The low-voltage coil of our dry-type transformer needs an outer covering that insulates its last turn and holds down what lies on it. One goes on each of three coils, 900 a year.

Take the limb's centre as datum, with y toward the rear. The wound coil is 233 mm wide, and its round front end reaches y = −248.3 mm. The rear is flat at y = 235.3 mm. On that flat lie the finish bar, 60 × 6 mm, and beside it a sensor pocket 6 mm thick, centred 41 mm from the middle.

Foil and edge insulation are 670 mm high. Resin is poured 10 mm deep over each end afterwards and needs a wall round its outside, so the finished coil is 690 mm high.

An insulating cylinder stands 17 mm outside the winding. At least 15 mm of that must stay open for cooling air. The coil carries 231 V, trips at 100 °C and is cured in an oven.

Resin-rich glass tape suits an oblong coil with a bar on it: wound half-lapped under tension, it follows the outline, and it cures with the coil into one skin.

The skin is 1 mm thick. It insulates 231 V and leaves 16 mm of the 17 mm outside the winding to the air.

At the rear the tape runs straight across at y = 241.3 mm, over the outer faces of the finish bar and the sensor pocket, and so ties both to the coil. Its outside there is at 242.3 mm, still within the 248.3 mm that the round front end reaches, so the bar makes no bulge toward the high-voltage coil.

The wrap is 690 mm high, 10 mm more than the wound layers at each end. Those two rims are the outer wall for the end resin; without them it would run off the coil.

At the rear the rims alone don't hold it. The flat is 116 mm wide and the bar 60 mm, so under bare tape a hollow 28 mm wide and up to 6 mm deep would run down each side of the bar, open at both ends, and the resin would drain into it. Before the tape goes on, both hollows are therefore packed over the full 670 mm with resin-rich glass felt, 6 mm thick beside the bar, thinning to nothing at the edges of the flat and fitted close round the sensor pocket. The bar stops 7 mm short of the wound layers' lower end; there the felt goes right across.

The pocket reaches 120 mm down from the coil's top rim, on one side of the bar in one coil and on the other side in the other two. So that one wrap suits all three, the felt has a groove for it on both sides; the empty groove is plugged with a strip of the same felt before taping.

The model, in build123d:

```python
"""LV wrap."""

from functools import cache
from math import sqrt
from build123d import *

SIDES = (-1, 1)
COIL_H = 690
SEAL_H, LOWER_EDGE_H = 10, 7  # the end resin, and the edge insulation below the finish bar
OBLONG_X, OBLONG_Y, OBLONG_R = 58, 164, 78
ARC_Y = OBLONG_Y - sqrt(OBLONG_R**2 - OBLONG_X**2)
APEX_Y = ARC_Y + OBLONG_R
LV_IN = 18
INNER_TUBE_T = 2
WRAP_T = 1
INNER_PACK, LV_DUCT, OUTER_PACK = 7.5, 16, 15
FOIL_IN = LV_IN + INNER_TUBE_T
DUCT_IN = FOIL_IN + INNER_PACK
DUCT_OUT = DUCT_IN + LV_DUCT
FOIL_OUT = DUCT_OUT + OUTER_PACK
LV_OUT = FOIL_OUT + WRAP_T
BAR_W, BAR_T = 60, 6
BAR_STICK_T = 3  # the outer pack runs flat over this thin stick, so that the finish bar and the sensor lie inside the foil's outline
FINISH_SEAT_Y = APEX_Y + DUCT_IN + BAR_STICK_T + OUTER_PACK
SENSOR_X, POCKET_W, POCKET_L = 41, BAR_T, 120
FELT_H, FELT_Y = COIL_H - 2 * SEAL_H, FINISH_SEAT_Y + BAR_T / 2


@cache
def oblong(distance):
    """The plan of the coil layer at that distance from the oblong."""
    corner = (OBLONG_X * (1 + distance / OBLONG_R), OBLONG_Y + (OBLONG_Y - ARC_Y) * distance / OBLONG_R)
    with BuildSketch() as plan:
        with BuildLine():
            for s in SIDES:
                side = s * (OBLONG_X + distance)
                Line((side, -s * OBLONG_Y), (side, s * OBLONG_Y))
                RadiusArc((side, s * OBLONG_Y), (s * corner[0], s * corner[1]), -distance)
                RadiusArc((s * corner[0], s * corner[1]), (-s * corner[0], s * corner[1]), -OBLONG_R - distance)
                RadiusArc((-s * corner[0], s * corner[1]), (-side, s * OBLONG_Y), -distance)
        make_face()
    return plan.sketch


def flattened(distance, y):
    """A coil layer's plan, cut straight across at y for a lead bar."""
    with BuildSketch() as plan:
        add(oblong(distance))
        split(bisect_by=Plane.XZ.offset(-y))
    return plan.sketch


# Glass tape, lapped over the last turn and the finish bar, with the felt that fills the flat beside the bar
with BuildPart() as wrap:
    with BuildSketch():
        add(flattened(LV_OUT, FINISH_SEAT_Y + BAR_T + WRAP_T))
        add(flattened(FOIL_OUT, FINISH_SEAT_Y + BAR_T), mode=Mode.SUBTRACT)
    extrude(amount=COIL_H / 2, both=True)
    # The felt keeps the end resin from draining down beside the bar
    with BuildSketch():
        add(oblong(FOIL_OUT))
        with Locations((0, FELT_Y)):
            Rectangle(2 * (OBLONG_X + FOIL_OUT), BAR_T, mode=Mode.INTERSECT)
    extrude(amount=FELT_H / 2, both=True)
    with BuildSketch(Plane.XY.offset(COIL_H / 2)):
        with Locations((0, FELT_Y)):
            Rectangle(BAR_W, BAR_T)
    extrude(amount=-(COIL_H - SEAL_H - LOWER_EDGE_H), mode=Mode.SUBTRACT)
    # The sensor pocket lies on either side, by the coil; the empty groove is plugged with felt
    with BuildSketch(Plane.XY.offset(COIL_H / 2)):
        with Locations((-SENSOR_X, FELT_Y), (SENSOR_X, FELT_Y)):
            RegularPolygon(POCKET_W / 2, 8, major_radius=False, rotation=22.5)
    extrude(amount=-POCKET_L, mode=Mode.SUBTRACT)

result = wrap.part
```
